The last joint of a robot's wrist has its reducer outside the wrist housing and its motor inside. Your part joins all three on one axis. The datum is the face under the reducer's flange, with depths running toward the motor.

- Reducer: 172 mm flange, 18 mm thick, sixteen 6.6 mm holes on 156 mm; 136 mm pilot, 18 mm long, and behind it a 124 mm skirt that ends 25 mm deep. Its flange brings its own O-ring.
- Housing: front face at 36 mm, with a 120 mm seat 12 mm deep and sixteen M6 threads on 156 mm, in line with the reducer's holes. Behind the seat, 110 mm is free.
- Motor: face at 72 mm, 70 mm pilot, four M5 screws on 90 mm.

The space between reducer and motor holds grease and is filled from outside, through an M10 x 1 plug. The tool side bends the joint with about 200 N m, or 1.2 kN m in a crash, and torque peaks at 335 N m. IP54, 300 a year.

Three round interfaces on one axis make this a turned part. I use 6061-T6, because the wrist carries its weight at the end of the arm. Turning also keeps the reducer's seat and the motor's seat true to each other, which the input gear needs.

A 172 mm collar, 36 mm long, sits between reducer and housing. Sixteen holes pass straight through it, so one set of long M6 screws clamps reducer, adapter and housing together, and no thread in the adapter carries the tool's load. A spigot 10 mm long lines it up in the housing.

Behind that, a 108 mm neck reaches back to the motor through the 110 mm opening. Its 70 mm bore leaves a 19 mm wall for the motor's M5 threads. A recess at the bore's mouth holds an O-ring round the motor's pilot.

Inside, the reducer's seat is 20 mm deep and opens into a 126 mm room down to 29 mm. The grease port enters there from the rim, midway between two screws.

The model, in OpenSCAD:

```openscad
// J6 adapter. Carries the J6 reducer on z = 0 and the motor at its other end, z = -72: depths from the datum are negative z.

$fn = 96;
eps = 0.01;

LEAD_IN = 1;
SPIGOT_FIT = 0.12;  // comes off a spigot that only lines a piece up for its screws

// J6 reducer
REDUCER_PILOT = 136;
REDUCER_BACK = 25;
CASE_SCREWS = 16;
CASE_SCREW_CIRCLE = 156;
CASE_SCREW_CLEAR = 6.6;  // M6
SEAT_DEPTH = 20;

GLAND = [2.7, 1.5];
RECESS_LEAD_IN = 0.5;  // under the recess that holds an O-ring round a motor's pilot

// J6 motor
MOTOR_PILOT = 70;
MOTOR_SCREWS = 4;
MOTOR_SCREW_CIRCLE = 90;
MOTOR_SCREW_SIZE = 5;
MOTOR_SCREW_PITCH = 0.8;
MOTOR_SCREW_CORE = 4.2;
MOTOR_SCREW_LENGTH = 20;
MOTOR_SCREW_GRIP = 8;  // what lies under the heads

WRIST_R = 86;
ADAPTER_THICK = 36;
ADAPTER_PILOT = 120;
ADAPTER_SPIGOT = 10;
PORT = 10;
PORT_PITCH = 1;
PORT_TAPPED = 10;
PORT_DRILLED = 12;
GREASE_WAY = 5;
ADAPTER_PORT_Z = -25;
ADAPTER_PORT_DEPTH = 26;

ADAPTER_LENGTH = 72;
ADAPTER_CUP = 108;
ADAPTER_ROOM = [REDUCER_PILOT - 10, REDUCER_BACK + 4];

seat_r = REDUCER_PILOT / 2;
room_r = ADAPTER_ROOM[0] / 2;
motor_r = MOTOR_PILOT / 2;
spigot = (ADAPTER_PILOT - SPIGOT_FIT) / 2;
floor_z = -ADAPTER_ROOM[1];
shoulder = -ADAPTER_THICK;
step = -ADAPTER_THICK - ADAPTER_SPIGOT;
end = -ADAPTER_LENGTH;

function drill_point(diameter) = diameter / 2 * tan(20);

module circle_of(count, diameter, start = 0) {
    for (k = [0 : count - 1])
        rotate([0, 0, start + 360 * k / count])
            translate([diameter / 2, 0, 0])
                children();
}

// The solid that a half section (radius, z) sweeps about z.
module turn(corners) {
    rotate_extrude() polygon(corners);
}

module body() {
    wide = GLAND[0];
    deep = GLAND[1];
    turn([
        [seat_r + LEAD_IN, 0], [WRIST_R, 0], [WRIST_R, shoulder],
        [spigot, shoulder], [spigot, step + LEAD_IN], [spigot - LEAD_IN, step],
        [ADAPTER_CUP / 2, step], [ADAPTER_CUP / 2, end],
        // an H7 seat with a recess at its mouth, in which the motor's flange squeezes an O-ring
        [motor_r + wide, end], [motor_r + wide, end + deep],
        [motor_r + RECESS_LEAD_IN, end + deep], [motor_r, end + deep + RECESS_LEAD_IN],
        [motor_r, floor_z], [room_r, floor_z], [room_r, -SEAT_DEPTH],
        [seat_r, -SEAT_DEPTH], [seat_r, -LEAD_IN]
    ]);
}

// A tapped hole below z = 0.
module tap(size, pitch, core, length, grip) {
    tapped = ceil(length - grip + 1.5 * pitch);
    drilled = ceil(tapped + 2 * pitch);
    turn([
        [0, eps], [size / 2, eps], [size / 2, -tapped], [core / 2, -tapped],
        [core / 2, -drilled], [0, -drilled - drill_point(core)]
    ]);
}

// A port that is tapped blind, with a narrower way on into the grease.
module deep_port(depth) {
    core = (PORT - PORT_PITCH) / 2;
    way = GREASE_WAY / 2;
    turn([
        [0, 2], [PORT / 2, 2], [PORT / 2, -PORT_TAPPED], [core, -PORT_TAPPED],
        [core, -PORT_DRILLED], [way, -PORT_DRILLED - drill_point(2 * (core - way))],
        [way, -depth], [0, -depth - drill_point(GREASE_WAY)]
    ]);
}

difference() {
    body($fn = 360);

    // clearance holes for the reducer's case screws
    circle_of(CASE_SCREWS, CASE_SCREW_CIRCLE, 11.25)
        translate([0, 0, shoulder - eps])
            cylinder(d = CASE_SCREW_CLEAR, h = ADAPTER_THICK + 2 * eps);

    // tapped holes for the motor
    translate([0, 0, end])
        rotate([180, 0, 0])
            circle_of(MOTOR_SCREWS, MOTOR_SCREW_CIRCLE, 45)
                tap(MOTOR_SCREW_SIZE, MOTOR_SCREW_PITCH, MOTOR_SCREW_CORE, MOTOR_SCREW_LENGTH, MOTOR_SCREW_GRIP);

    translate([WRIST_R, 0, ADAPTER_PORT_Z])
        rotate([0, 90, 0])
            deep_port(ADAPTER_PORT_DEPTH);
}
```
